To fold a drone's arm, the operator pulls a sprung pin out of the arm's tail. This part is what the fingers hold. All positions are along the pin, outward from the hinge cheek's inner face.

- The pin slides in a guide: collar 11 mm across up to 7.5, then a barrel 9 mm across that ends at 17.5.
- The pin's 3 mm stem leaves the barrel and ends at 21.5; its last 5.5 mm are threaded M3.
- Pull: 5.5 mm of travel, against 2 N at rest and 4.4 N at the end.
- At rest this part also stops the pin, by landing on the barrel's end.
- The deck lies 11 mm above the pin's axis.
- Grit should not get straight at the stem, and the part should be easy to find on a black machine.
- Quantity: 800 a year.

A cup that screws on the stem and slides over the barrel does all of this in one turned piece of 6061-T6.

Its floor lies at 17.5, on the barrel's end, and so stops the pin at rest. From there to 21.5 it has 4 mm of M3 thread, flush with the stem's end. The stem has no shoulder to tighten it against, so medium thread locker keeps it there against the rotors' vibration. The skirt reaches back to 9, which leaves 1.5 mm to the collar, and shields the place where the stem comes out. Pulled by 5.5 mm, it still covers 3 mm of the barrel.

The 9.3 mm bore has 0.15 mm of play all round, so the skirt runs clear of the barrel; the pin, which fits its guide more closely, guides the knob. The outside is 12 mm, which leaves a 1.35 mm wall and 5 mm to the deck. With only 4.4 N to pull, a plain surface without knurling will do. Red anodising makes it easy to find.

The model, in FreeCAD:

```python
"""Latch knob."""

import FreeCAD as App
import Part
from FreeCAD import Vector

GUIDE_L = 17.5
STEM_D = 3
KNOB_D, KNOB_BORE, KNOB_FROM, KNOB_TO = 12, 9.3, 9, 21.5


def half_section(points):
    """The half section of a round piece through (r, z) or (r, z, chamfer)."""
    corners = [Vector(p[0], 0, p[1]) for p in points]
    outline = []
    for i, p in enumerate(points):
        corner = corners[i]
        if len(p) == 3:
            size = p[2]
            before = (corners[i - 1] - corner).normalize()
            after = (corners[(i + 1) % len(corners)] - corner).normalize()
            outline += [corner + before * size, corner + after * size]
        else:
            outline.append(corner)
    return Part.Face(Part.makePolygon(outline + [outline[0]]))


knob = half_section([(KNOB_BORE / 2, KNOB_FROM), (KNOB_D / 2, KNOB_FROM, 0.3), (KNOB_D / 2, KNOB_TO, 1), (STEM_D / 2, KNOB_TO), (STEM_D / 2, GUIDE_L), (KNOB_BORE / 2, GUIDE_L)]).revolve(Vector(0, 0, 0), Vector(0, 0, 1), 360)

result = knob
Part.show(result)
```
